The bottom half of a small folding quadcopter's body holds nearly everything else; 200,000 are needed a year. In mm from the centre plane (x), a cross datum (y, rearward) and the ground (z), it carries arm hinges, bored 3.72, at (±23, −34, 26.5) and (±23, 26.5, 1.3), each pushed sideways by up to 42 N; a 30 × 62 × 12 battery sliding in from the rear to y −15; a deck screwed at (±12.5, −18.5) and (±17.3, 35), z 13.35; a video board at (±11.5, −48), z 18.5; a downward 8 × 8 camera at y −49; and forward 3 mm lamps at x ±22.6, z 29.5. The battery's contact block is screwed down at (±7.5, −17.3), z 6.05. The nose camera's yoke hangs under the nose at z 25, on screws from above at (±12, −60.4), and its 7.8 mm flat cable comes up through the floor at y −60. A separate trim sits on the nose's front rim, at z 33.2 in the middle. The upper shell meets this bottom half at z 28 in front and 10.5 behind, with screws at (±22, −57), (±22.3, −44.5) and (±21.8, 35), and the arms must stop 5° (front) and 4° (rear) short of lengthwise, where the rear ones reach in to x 17 below z 9.7 at y −42.

One moulding has to locate the hinges, the battery and the boards, so I mould it in ABS with 1.1 mm walls and 0.7° of draft. Nearly everything stands up from the floor along the draw; only the nose with its lamp holes needs a slide.

Each hinge is a 3.6 mm pin on a wide boss. At 42 N acting 1.2 mm up, it bends to about 11 MPa. Moulded walls beside the hinges stop the folded arms.

The belly climbs from the ground to z 10 between y −23 and −42, and its edges are bevelled, so the folded rear arms fit under and beside it. Rails 30.2 mm apart guide the battery and flare at the mouth. A notch in the floor lets a finger reach it.

The body screws enter from below through deep wells. Shallow sockets on their bosses take the upper shell's bosses and align the halves before the screws go in.

The model, in CadQuery:

```python
"""Lower shell."""

import math
import cadquery as cq

DRAFT = 0.7  # upright walls lean
LEAN = math.tan(math.radians(DRAFT))
WALL = 1.1
SEAM = 0.05
PLAY = 0.2
SMALL_PILOT = 1.1
SMALL_CLEAR = 1.6
SMALL_BOSS = 3.4
LARGE_CLEAR = 1.9
LARGE_BOSS = 3.8
LARGE_WELL = 3.6
SHORT_SCREW = 4
BOSS_SPIGOT = 0.8
WAIST, TAIL = 17.5, 40
FRONT_PART, REAR_PART = 28, 10.5  # heights of the seam between the shells
PART_STEP = (-21, -16)  # where the seam drops from the one to the other
SHOULDER = [(-88, 11.7, 32, 20.4, 44.4, 25.1, 35.5), (-74, 11.9, 36.5, 20.7, 45.8, 26.4, 37), (-59, 12.3, 39.3, 21, 46, 27.5, 37.5),
            (-44, 12.7, 40.6, 21.2, 45.2, 28, 37.5), (-30, 13.2, 41, 21.4, 43.3, 28, 37.1), (-16, 13.6, 39.5, 21.5, 40.4, 27.7, 36.5)]
SHOULDER_END = [(14, -16.8), (30, -31.5)]
TRAY = 25  # underside of the shoulders and the nose
CHINE = [(25, -74), (27.8, -70), (28.8, -56), (28.8, -39), (25, -39)]  # plan of the ledge along the lower shell's rim
CHINE_H = 1.3
HAUNCH, HAUNCH_R = [(13, 0.2), (28.5, 23.5), (28.5, 39), (13, 39.6)], 9.5
BELLY = [(-56.5, 10.5), (-42, 10), (-23, 0), (TAIL + 3, 0)]
KEEL_BEVEL = 1.8
VENTS_X, VENT_W, VENTS_Y = (-9, -6, -3, 0, 3, 6, 9), 1.4, ((-39, -27), (-8, 7), (10, 25))  # under the video module and the pack
NOSE_Y, NOSE_HALF, NOSE_TOP, CHIN = -83.2, 16.2, 33.2, 27.1
NOSE_CORNER = (26.2, -76.9, 35.7)
TRIM_SEAM = [(-5, -78.6), (35.5, -77.9), (48.5, -73.2)]  # z and y of the seam over the spine
SEAM_HALF, SEAM_SWEEP = 11, 0.2
LED_D = 3
LAMP_X, LAMP_Z, LAMP_SEAT = 22.6, 29.5, -75.6
LAMP_MOUND = (6.8, 4.9, -76.6, -79.9)  # root and tip diameter, root and tip y
SHELL_SCREWS = [(22, -57, 31.5), (22.3, -44.5, 31.5), (21.8, 35, 8.5)]  # x, y, height of the bosses' joint
FRONT = dict(x=23, y=-34, z=26.5, open=-20, folded=85, high=1)
REAR = dict(x=23, y=26.5, z=1.3, open=26, folded=-86, high=-1)
ARM_W = 10
ROOT_H = 9
PIVOT_D = 3.6
PIVOT_H = 2.3
BARREL_BORE = 6.8
TILT_Y = -71
YOKE_BOSS = (12, 10.6)
SENSOR_W = 8
BARREL_D = 6.5
LENS_D = 4
BELLY_EYE_Y, BELLY_EYE_Z = -49, 12.5
FLEX_SLOT = (9, 2.4, -60)
DECK_SCREWS = [(12.5, -18.5), (17.3, 35)]
VIDEO_Y = -43
VIDEO_Z = 18.5
VIDEO_SCREW_X = 11.5
PACK_W = 30
PACK_H = 12
PACK_Y = -15
PACK_Z = WALL + SEAM
GUARD = (27.4, 12.6, 0.8)
GUARD_Z = 4.6
FINGER_NOTCH = (8, 33.5)
JACK = (9, 6, 4)
BLOCK, BLOCK_EAR_X = (10, 4.5, 5), 7.5
RAIL_X, RAIL_T, RAIL_TOP, RAIL_FLARE = PACK_W / 2 + 0.1, 1.15, 4, (5, 0.45)  # the pack's side rails, and the length and depth of their lead-in
STRAP_Z = PACK_Z + PACK_H + PLAY


def polygon(points):
    return cq.Wire.makePolygon([cq.Vector(*p) for p in points], close=True)


def stack(*rings):
    """A solid with flat faces through rings of corners."""
    faces = [cq.Face.makeFromWires(polygon(ring)) for ring in (rings[0], rings[-1])]
    for a, b in zip(rings, rings[1:]):
        faces += [cq.Face.makeFromWires(polygon([a[k - 1], a[k], b[k], b[k - 1]])) for k in range(len(a))]
    return cq.Solid.makeSolid(cq.Shell.makeShell(faces))


def inset(points, by):
    """A polygon with each side moved inward."""
    turn = math.copysign(1, sum(a[0] * b[1] - b[0] * a[1] for a, b in zip(points, points[1:] + points[:1])))
    normals = [cq.Vector(a[1] - b[1], b[0] - a[0]).normalized() * turn for a, b in zip(points, points[1:] + points[:1])]
    moved = [cq.Vector(*p) + (m + n) * (by / (1 + m.dot(n))) for p, m, n in zip(points, normals[-1:] + normals, normals)]
    return [(p.x, p.y) for p in moved]


def ring(points, z):
    return [(x, y, z) for x, y in points]


def prism(points, z0, z1, lean=LEAN):
    """The polygon at z0, narrowing toward z1."""
    return stack(ring(points, z0), ring(inset(points, abs(z1 - z0) * lean), z1))


def oblong(x0, x1, y0, y1):
    return [(x0, y0), (x1, y0), (x1, y1), (x0, y1)]


def slab(x0, x1, y0, y1, z0, z1, lean=LEAN):
    return prism(oblong(x0, x1, y0, y1), z0, z1, lean)


def rod(start, end, d, end_d=None):
    start = cq.Vector(*start)
    way = cq.Vector(*end) - start
    if end_d:
        return cq.Solid.makeCone(d / 2, end_d / 2, way.Length, start, way)
    return cq.Solid.makeCylinder(d / 2, way.Length, start, way)


def peg(x, y, d, z0, z1, lean=LEAN):
    """A round of diameter d at z0, narrowing toward z1."""
    return rod((x, y, z0), (x, y, z1), d, d - 2 * abs(z1 - z0) * lean if lean else None)


def along_x(profile, half=60):
    return stack(*[[(x, y, z) for y, z in profile] for x in (-half, half)])


def mirrored(half):
    """A whole outline from its half at +x."""
    return half + [(-p[0], *p[1:]) for p in half[::-1]]


def both(*solids):
    return cq.Workplane().newObject([s for solid in solids for s in (solid, solid.mirror("YZ"))])


def polar(radius, angle):
    return radius * math.cos(math.radians(angle)), radius * math.sin(math.radians(angle))


def turned(points, angle, x=0, y=0):
    c, s = polar(1, angle)
    return [(x + c * u - s * v, y + s * u + c * v) for u, v in points]


def behind_seam(back):
    """All that lies behind the trim's seam."""
    return stack(*[ring(mirrored([(SEAM_HALF, y + back), (40, y + back + SEAM_SWEEP * (40 - SEAM_HALF)), (40, 60)]), z) for z, y in TRIM_SEAM])


def haunch_block(wall, spread, z0, z1, lean):
    """A rear shoulder's plan, drawn from z0 to z1 and rounded at its outer rear corner."""
    solid = cq.Workplane(obj=prism(inset(HAUNCH, wall - spread), z0, z1, lean))
    corner = cq.selectors.NearestToPointSelector((*HAUNCH[2], (z0 + z1) / 2))
    return solid.edges(corner).fillet(HAUNCH_R - wall).val()


def nose_plan(wall):
    (x, y, _), run = NOSE_CORNER, 8
    slope = (y - NOSE_Y) / (x - NOSE_HALF)
    return inset(mirrored([(NOSE_HALF, NOSE_Y + 0.2 * wall), (x + run, y + run * slope), (x + run, SHOULDER_END[1][1]), SHOULDER_END[1], (19.2, PART_STEP[0] - 0.6)]), wall)


def lower_skin(wall):
    top, sections = 41, []
    for y, z in BELLY:
        floor = z + wall * (1.17 if -50 < y < 0 else 1)
        floor = wall if not z else floor
        knee = z + KEEL_BEVEL + 0.4 * wall
        side = [(WAIST + (h - REAR_PART) * LEAN - wall, y + 0.3 * wall * (-50 < y < 0), h) for h in (knee, top)]
        sections.append(polygon(mirrored([(side[0][0] - (knee - floor), side[0][1], floor), *side])))
    ends = prism(inset(oblong(-30, 30, BELLY[0][0] + 0.1, TAIL + (top - REAR_PART) * LEAN), wall), top, -1)
    belly = cq.Workplane(obj=cq.Solid.makeLoft(sections, True)).intersect(ends)
    rows = [[(half + (z - FRONT_PART) * LEAN - wall, y, z) for z in (TRAY + wall, top - 1)] for y, *_, half, _ in SHOULDER]
    chin = along_x([(NOSE_Y - 2, CHIN + 1.1 + 1.15 * wall), (NOSE_Y + 8, CHIN - 4.2 + 1.15 * wall), (NOSE_Y - 2, CHIN - 4.2)])
    tray = (
        cq.Workplane(obj=cq.Solid.makeLoft([polygon(mirrored(row)) for row in rows]))
        .intersect(prism(nose_plan(wall - (top - NOSE_TOP) * LEAN), top, 20))
        .cut(chin)
    )
    foot = haunch_block(wall, 4 * LEAN, REAR_PART + 4, wall, LEAN)
    return belly.union(both(foot).add(tray))


def arm_sweep(arm, z0, z1):
    """The wedge that an arm's root sweeps between its stops, narrowing from z0 to z1."""
    middle, spread = (arm["open"] + arm["folded"]) / 2, abs(arm["folded"] - arm["open"]) / 2
    apex = -(ARM_W / 2 + 0.02) / polar(1, spread)[1]
    wedge = [(apex, 0), *[(apex + polar(30, angle)[0], polar(30, angle)[1]) for angle in (-spread, 0, spread)]]
    return prism(inset(turned(wedge, middle, arm["x"], arm["y"]), -abs(z0 - arm["z"]) * LEAN), z0, z1)


def nose_top(lift):
    """All that lies under the trim."""
    x, _, z = NOSE_CORNER
    slope = (z - NOSE_TOP) / (x - NOSE_HALF)
    return stack(*[[(u, y, w + lift - (y - NOSE_Y) * 1.5 * LEAN) for u, w in mirrored([(NOSE_HALF, NOSE_TOP), (36, NOSE_TOP + slope * (36 - NOSE_HALF)), (36, 0)])] for y in (-110, -70)])


def under_seam():
    """All that lies under the seam between the shells."""
    (y0, y1), far = PART_STEP, 120
    return along_x([(-far, FRONT_PART), (y0, FRONT_PART), (y0 + 0.4, TRAY - 2), (y1, REAR_PART), (far, REAR_PART), (far, -40), (-far, -40)], far)


def lower_parting():
    """All that lies under the lower shell's rim, less its notches."""
    nose = nose_top(0).cut(behind_seam(-SEAM))
    front = slab(WAIST - 3, 45, FRONT["y"] - 4, -10, 45, TRAY + WALL).fuse(
        arm_sweep(FRONT, 45, TRAY + WALL).intersect(slab(WAIST + 3, 50, -60, -30, 10, 50, 0))
    )
    rear = arm_sweep(REAR, 20, WALL).intersect(slab(WAIST + 0.1, 50, -10, 50, -5, 30, 0))
    mouth = slab(-PACK_W / 2 - 0.4, PACK_W / 2 + 0.4, TAIL - 4, TAIL + 20, 20, WALL)
    return cq.Workplane(obj=under_seam()).union(cq.Workplane(obj=nose)).cut(both(front, rear).add(mouth))


def standing_boss(x, y, d, z, floor=0):
    return peg(x, y, d + 2 * (z - floor) * LEAN, floor, z)


def screw_wells():
    return both(*[peg(x, y, LARGE_WELL + 2 * (z - WALL - floor) * LEAN, floor, z - WALL) for x, y, z in SHELL_SCREWS for floor in [TRAY - 1 if y < 0 else -1]])


def lamp_holes():
    return both(rod((LAMP_X, LAMP_SEAT + 0.5, LAMP_Z), (LAMP_X, NOSE_Y - 4, LAMP_Z), LED_D + 0.1))


BLOCK_Z = PACK_Z + GUARD_Z + GUARD[2] + JACK[2] / 2 - BLOCK[2] / 2
BLOCK_Y = PACK_Y - SEAM - BLOCK[1] / 2


def pack_rail():
    """One run from the mouth to the contacts: it flares at the mouth, and joins the wall in the waist."""
    (run, flare), mouth, waist_end = RAIL_FLARE, TAIL - WALL / 2, 5
    outer = RAIL_X + RAIL_T
    plan = [(RAIL_X, PACK_Y), (WAIST, PACK_Y), (WAIST, waist_end), (outer, waist_end), (outer, mouth - run), (outer + flare, mouth), (RAIL_X + flare, mouth), (RAIL_X, mouth - run)]
    return prism(plan, 0, RAIL_TOP)


def finger_notch():
    half, front = FINGER_NOTCH
    return prism(mirrored([(half - 2, front), (half, front + 2), (half, TAIL + 2)]), -1, WALL + 0.3, 0)


inside = cq.Workplane()
for x, y, z in SHELL_SCREWS:
    floor = TRAY if y < 0 else 0
    inside = inside.union(both(peg(x, y, LARGE_BOSS + 2.05 + 2 * (z + BOSS_SPIGOT - floor) * LEAN, floor, z + BOSS_SPIGOT)))
for arm, floor in ((FRONT, TRAY), (REAR, 0)):
    inside = inside.union(both(peg(arm["x"], arm["y"], BARREL_BORE + 1.6, floor, arm["z"] - SEAM), peg(arm["x"], arm["y"], PIVOT_D, floor, arm["z"] + PIVOT_H, 0)))
# Rails and stops of the pack, and the seats of deck, contact block, video board and belly camera
(front_x, front_y), (rear_x, rear_y) = DECK_SCREWS
half = SENSOR_W / 2 + 0.1
inside = (
    inside
    .union(both(pack_rail(), slab(front_x - 0.65, front_x + 0.65, front_y, PACK_Y + 0.02, 0, 7), slab(rear_x, SHELL_SCREWS[-1][0], rear_y - 1.1, rear_y + 1.1, 0, SHELL_SCREWS[-1][2] - 0.3)))
    .union(both(*[standing_boss(x, y, SMALL_BOSS - 0.2, STRAP_Z) for x, y in DECK_SCREWS], peg(BLOCK_EAR_X, BLOCK_Y, SMALL_BOSS + 0.2, 0, BLOCK_Z)))
    .union(both(peg(VIDEO_SCREW_X, VIDEO_Y - 5, SMALL_BOSS + 0.2, 8, VIDEO_Z), slab(VIDEO_SCREW_X - 0.7, VIDEO_SCREW_X + 0.7, VIDEO_Y + 3, VIDEO_Y + 7, 5, VIDEO_Z)))
    .union(slab(-half - 1.2, half + 1.2, BELLY_EYE_Y - half - 1.2, BELLY_EYE_Y + half + 1.2, 8, BELLY_EYE_Z + 4))
    .union(both(slab(LAMP_X - 2.7, LAMP_X + 6, NOSE_Y, LAMP_SEAT + 0.08, TRAY, LAMP_Z + 2.7)))
    .intersect(lower_skin(WALL / 2))
)

root_d, tip_d, root_y, tip_y = LAMP_MOUND
shell = (
    lower_skin(0)
    .union(both(rod((LAMP_X, root_y, LAMP_Z), (LAMP_X, tip_y, LAMP_Z), root_d, tip_d)))
    .union(both(prism(CHINE, FRONT_PART + 1, FRONT_PART - CHINE_H)))
    .cut(lower_skin(WALL))
    .intersect(lower_parting())
    .union(inside)
)
# Walls that stop the folded arms
for arm, floor, near, far, top in ((FRONT, TRAY + 0.5, 4.6, 11.2, ROOT_H - 1), (REAR, 0.5, 5, 14, ROOT_H - 0.3)):
    face = ARM_W / 2 + 0.02 - (arm["z"] - floor) * LEAN
    plan = oblong(near, far, *sorted((arm["high"] * face, arm["high"] * (face + 1.25))))
    shell = shell.union(both(prism(turned(plan, arm["folded"], arm["x"], arm["y"]), floor, arm["z"] + top)))
shell = (
    shell
    .cut(screw_wells().add(lamp_holes()).add(finger_notch()))
    .cut(both(*[peg(x, y, SMALL_PILOT, STRAP_Z, STRAP_Z - SHORT_SCREW - 0.2, 0) for x, y in DECK_SCREWS]))
)
for x, y, z in SHELL_SCREWS:
    shell = shell.cut(both(peg(x, y, LARGE_CLEAR, z - 3, z + 1, 0), peg(x, y, LARGE_BOSS + 0.12, z, z + BOSS_SPIGOT + 0.1, -3 * LEAN)))
width, length, y = FLEX_SLOT
vents = cq.Workplane().newObject([slab(x - VENT_W / 2, x + VENT_W / 2, *row, 11, -0.5) for x in VENTS_X for row in VENTS_Y])
shell = (
    shell
    .cut(both(peg(BLOCK_EAR_X, BLOCK_Y, SMALL_PILOT, BLOCK_Z, WALL, 0), peg(VIDEO_SCREW_X, VIDEO_Y - 5, SMALL_PILOT, VIDEO_Z, VIDEO_Z - 6, 0)))
    .cut(both(peg(YOKE_BOSS[0], TILT_Y + YOKE_BOSS[1], SMALL_CLEAR, TRAY - 1, TRAY + 3, 0)))
    .cut(slab(-width / 2, width / 2, y - length / 2, y + length / 2, TRAY + 2, TRAY - 1))
    .cut(slab(-half, half, BELLY_EYE_Y - half, BELLY_EYE_Y + half, BELLY_EYE_Z + 5, BELLY_EYE_Z + 1))
    .cut(peg(0, BELLY_EYE_Y, BARREL_D + 0.3, BELLY_EYE_Z + 2, BELLY_EYE_Z - 1, 0))
    .cut(peg(0, BELLY_EYE_Y, LENS_D + 0.6, BELLY_EYE_Z, 7, 0))
    .cut(vents)
)

result = shell
```
